On the robot's head a thin upright fin is glued by its edge to the sloping front of a 0.8 mm plastic hood. A sideways knock could break it off. Design a piece to brace the fin's foot, one on each side, four a year.

Distances run up the slope from its lower edge. The slope is 73 mm long and flat for 45 mm to each side of the middle. The fin is 3 mm thick and stands on the middle line from 7 to 65 mm. It is tallest, 22 mm, at 21 mm, and falls away toward the top. Reckon with a 10 N knock at its highest point. Keep weight down, since this is the top of the robot.

A 10 N knock, 22 mm up, puts 0.22 N·m on a glued edge only 3 mm wide. Butting a flat plate against each side of the foot gives the fin a shoulder to lean on and stiffens the thin hood around it.

Each plate is 30.5 × 34 mm, cut by laser from 2 mm ABS sheet. The same plastic as the hood bonds readily to it. The glued area is about 1,040 mm², and each weighs some 2 g. With the fin between them the pair is 64 mm wide, inside the 90 mm flat.

The plates run from 31 to 65 mm up the slope and end level with the fin. They therefore brace its rear part and not its tallest point, 10 mm farther down, so the fin's front end still depends on its own glue. The corners have a 1.5 mm radius.

CAD program (FreeCAD, mm):

```python
"""Hood patch, drawn about its own centre: y runs up the slope and z = 0 is the glued face.
On the hood the centre lies 48 mm up the slope, 16.75 mm to either side of the middle line."""

import FreeCAD as App
import Part
from FreeCAD import Vector

PATCH_W = 64
PATCH_L = 34
PATCH_T = 2
FIN_T = 3
x = PATCH_W / 2 - FIN_T / 2
y = PATCH_L
t = PATCH_T
r = 1.5

block = Part.makeBox(x, y, t, Vector(-x / 2, -y / 2, 0))
corners = [e for e in block.Edges if abs(e.BoundBox.ZLength - t) < 0.01]
block = block.makeFillet(r, corners)

result = block
Part.show(result)
```
